In each pole of a transfer switch, 1250 A must pass from a busbar to the moving contacts. Sizes are from the pole's axis and the switch's centre line.

- Busbar: 80 mm wide, drilled 40 x 40 mm for four M12 bolts, with their middle at height 135.5. The terminal may reach 185 mm up.
- Deck: a seat 80.6 mm wide and 7.94 deep, with M6 screws at ±20, height 57.
- Moving bridges, 12 mm wide, press on both faces at -26 and +26, up to height 35, with 84 N each. Only their middle 4 mm touches. They slide 24 mm to the right to open. Once off it, each left bridge sinks 0.52 mm and each right one 0.77 mm.
- The right pair must part last. The open gaps must total at least 14 mm.
- Measuring fuse: M4 at -32, height 84.

A 55 kA peak pushes the pad sideways with 1200 N. Air is 50 °C. Build rate: 12,000 a year.

Pad and contact are one blank, which saves a joint that would heat. It is stamped from 7.94 mm copper strip, then ramped and silvered.

Two fingers, 21 and 20 mm wide, reach down to height 27, so the bridges overlap them by 8 mm. Less their ramps they measure 317 mm²: 1250 / 317 = 3.9 A/mm². That is high, but only over a short length. Wider fingers would narrow the 32 mm space in which the left bridges stand when open, with 9 mm to the next finger.

Both faces slope at 0.23 toward the right edge of each finger, over 5 mm on the left one and 3.5 on the right. The left bridges therefore part after 6.3 mm of travel and the right ones after 8.8, so only the right pair arcs. The same ramps lift the bridges back on.

The pad's bolt holes are 40 mm apart across but 35 along, so each bolt of the bar stands 2.5 mm off its hole's centre. At 16 mm the holes give an M12 bolt 2 mm of float, and a 13.5 mm hole in the bar adds 0.75, which is just enough. Crossed grooves 0.4 mm deep bite through the busbar's oxide.

The part in build123d (millimetres):

```python
"""Line terminal."""

from collections import namedtuple
from build123d import *

def sizes(**named):
    """The sizes of one feature, by name."""
    return namedtuple("Sizes", named)(**named)


COPPER = 7.94  # 5/16 in strip for pads of 8
CLEAR = {3: 3.4, 4: 4.5, 5: 5.5, 6: 6.6, 8: 9, 10: 11}
PAD_WIDTH, PAD_END, PAD_CORNER = 80, 166, 4
PAD_HOLE, PAD_HOLE_EDGE = 16, 13  # M12 bolts float enough in them for an 80 mm bar that is drilled 40 x 40
PAD_HOLES = sizes(across=40, along=35)
PAD_HOLES_V = PAD_END - PAD_HOLE_EDGE - PAD_HOLES.along / 2
KNURL_PITCH, KNURL_DEPTH = 3, 0.4  # cut with a vee tool rather than coined
KNURL_LINES = sizes(along=26, across=23)
KNURL_V = PAD_END - (KNURL_LINES.across - 0.5) * KNURL_PITCH
FINGERS, FINGER_TIP, FINGER_ROOT, FINGER_SHOULDER = [(-PAD_WIDTH / 2, -19), (13, 33)], 27, 44, 39
RAMPS, RAMP_SLOPE, RAMP_V = (5, 3.5), 0.23, 37
CLAMP_V, CLAMP_X = 57, 20  # the row of M6 terminal screws
LINK_V = 84
TAP_X = -32
SIDES = (1, -1)


def outline(points, mode=Mode.ADD):
    """A polygon, whichever way its corners run."""
    area = sum(a[0] * b[1] - b[0] * a[1] for a, b in zip(points, points[1:] + points[:1]))
    Polygon(*(points if area > 0 else points[::-1]), align=None, mode=mode)


def pierce(d, *places):
    with Locations(*places):
        Circle(d / 2, mode=Mode.SUBTRACT)


def terminal_corners(side):
    """The fingers' corners, then the pad's chamfered end."""
    (a, b), (c, d) = FINGERS
    edge = PAD_WIDTH / 2
    corners = [(a, FINGER_TIP), (b, FINGER_TIP), (b, FINGER_ROOT), (c, FINGER_ROOT), (c, FINGER_TIP), (d, FINGER_TIP),
               (d, FINGER_SHOULDER), (edge, FINGER_SHOULDER + edge - d),
               (edge, PAD_END - PAD_CORNER), (edge - PAD_CORNER, PAD_END), (PAD_CORNER - edge, PAD_END), (-edge, PAD_END - PAD_CORNER)]
    return [(x, side * v) for x, v in corners]


def ramp(edge, run, past):
    """A finger's ramp as x and depth under its face, drawn on so far past both ends."""
    return (edge - run - past, -past * RAMP_SLOPE), (edge + past, (run + past) * RAMP_SLOPE)


side = 1
holes = [(4, TAP_X)]

with BuildPart() as part:
    with BuildSketch() as blank:
        outline(terminal_corners(side))
        fillet([p for p in blank.vertices() if abs(p.Y) < CLAMP_V], COPPER / 2)
        with Locations((0, side * PAD_HOLES_V)), GridLocations(*PAD_HOLES, 2, 2):
            Circle(PAD_HOLE / 2, mode=Mode.SUBTRACT)
        pierce(CLEAR[6], *[(s * CLAMP_X, side * CLAMP_V) for s in SIDES])
        for size, x in holes:
            pierce(size, (x, side * LINK_V))
    extrude(amount=COPPER)
    with BuildSketch(Plane.XZ):
        for (_, edge), run in zip(FINGERS, RAMPS):
            crest, foot = ramp(edge, run, 1)
            for s in SIDES:
                outline([(x, COPPER / 2 + s * (COPPER / 2 - deep)) for x, deep in (crest, foot, (foot[0], crest[1]))])
    extrude(amount=RAMP_V, both=True, mode=Mode.SUBTRACT)
    # Crossed vee grooves bite through the busbar's oxide
    groove = [(0, -KNURL_DEPTH), (2 * KNURL_DEPTH, KNURL_DEPTH), (-2 * KNURL_DEPTH, KNURL_DEPTH)]
    with BuildSketch(Plane((0, side * KNURL_V, COPPER), (1, 0, 0), (0, -1, 0))), GridLocations(KNURL_PITCH, 0, KNURL_LINES.along, 1):
        outline(groove)
    extrude(amount=side * (KNURL_V - PAD_END), mode=Mode.SUBTRACT)
    with BuildSketch(Plane.YZ), Locations(*[(side * (KNURL_V + k * KNURL_PITCH), COPPER) for k in range(KNURL_LINES.across)]):
        outline(groove)
    extrude(amount=PAD_WIDTH / 2, both=True, mode=Mode.SUBTRACT)

result = part.part
```
